Design the outlet in the floor of a hydraulic oil tank. The tank is welded from 3 mm mild steel and painted outside. An angle ball valve hangs from your part. It has a female G2 thread 28 mm deep, and its mouth is 72 mm across. The valve's outlet lies 130 mm below its mouth, and must meet a pump hose that runs level 150 mm below the underside of the tank floor. The pumps draw 146 L/min, and to keep them from cavitating the oil should stay below 1.5 m/s. There is no pressure beyond the head of oil, but the valve weighs 2.2 kg and shakes with the vehicle. The joint must stay oil-tight. Twelve a year.

The flow sets the bore. At 48 mm the area is 1,810 mm², and 146 L/min pass at 1.3 m/s.

The hose line lies 150 mm under the tank and the valve takes up 130, so its mouth has to stop 20 mm below the floor. A collar 70 mm across and 20 long does that, and gives the valve a broad shoulder to seat against. Above it a 58 mm spigot, as long as the floor is thick, centres the stub in its hole for welding.

Below the collar come a 6 mm run-out groove and 20 mm of G2 thread, 26 in all, which fits the 28 mm mouth. The groove is 55 mm across, so the thinnest wall is still 3.5 mm.

G2 is a parallel thread, which does not seal by itself, and neither does the bare face of the collar. So the thread is masked when the tank is painted, and the valve is screwed on with an oil-resistant anaerobic pipe sealant, which also keeps it from shaking loose.

It is turned from S235 hollow bar, which welds to the tank without special wire and saves boring out a solid.

The part in build123d (millimetres):

```python
"""Suction stub. Weld-in nipple with a G2 thread; z = 0 is the underside of the tank's floor, and z points down, out of the tank."""

from math import radians, sin, tan
from build123d import *

TANK_WALL = 3
SUCTION_THREAD = 59.61
SUCTION_BORE = 48


def corner(before, at, after, radius):
    """Start, middle and end of the arc that rounds a corner."""
    u, v = (before - at).normalized(), (after - at).normalized()
    half = radians(u.get_angle(v)) / 2
    back = radius / tan(half)
    return at + u * back, at + (u + v).normalized() * (radius / sin(half) - radius), at + v * back


def outline(points):
    """A face through (x, y) corners; (x, y, r) is a rounded one."""
    at = [Vector(p[0], p[1]) for p in points]
    arcs = [corner(at[k - 1], at[k], at[(k + 1) % len(at)], p[2]) if len(p) > 2 and p[2] else (at[k],) for k, p in enumerate(points)]
    edges = []
    for arc, following in zip(arcs, arcs[1:] + arcs[:1]):
        if len(arc) == 3:
            edges.append(Edge.make_three_point_arc(*arc))
        if (following[0] - arc[-1]).length > 1e-6:
            edges.append(Edge.make_line(arc[-1], following[0]))
    face = Face(Wire(edges))
    return face if face.normal_at().Z > 0 else -face


def profile(points, bevel=0.5):
    """Half section of a turned piece from (diameter, z) corners; square outside corners are chamfered."""
    at = [Vector(p[0] / 2, p[1]) for p in points]
    sense = sum(a.cross(b).Z for a, b in zip(at, at[1:] + at[:1]))
    corners = []
    for k, p in enumerate(points):
        u, v = (at[k - 1] - at[k]).normalized(), (at[(k + 1) % len(at)] - at[k]).normalized()
        if bevel and len(p) == 2 and p[0] and abs(u.dot(v)) < 1e-6 and v.cross(u).Z * sense > 0:
            corners += [tuple(at[k] + w * bevel)[:2] for w in (u, v)]
        else:
            corners.append((p[0] / 2, *p[1:]))
    return Plane.XZ * outline(corners)


def make_turned(points, bevel=0.5):
    with BuildPart() as piece:
        revolve(profile(points, bevel), Axis.Z)
    return piece.part


tail = SUCTION_BORE + 10

result = make_turned([(SUCTION_BORE, -TANK_WALL), (tail, -TANK_WALL), (tail, 0), (70, 0), (70, 20), (55, 20), (55, 26), (SUCTION_THREAD, 26), (SUCTION_THREAD, 46), (SUCTION_BORE, 46)], 1)
```
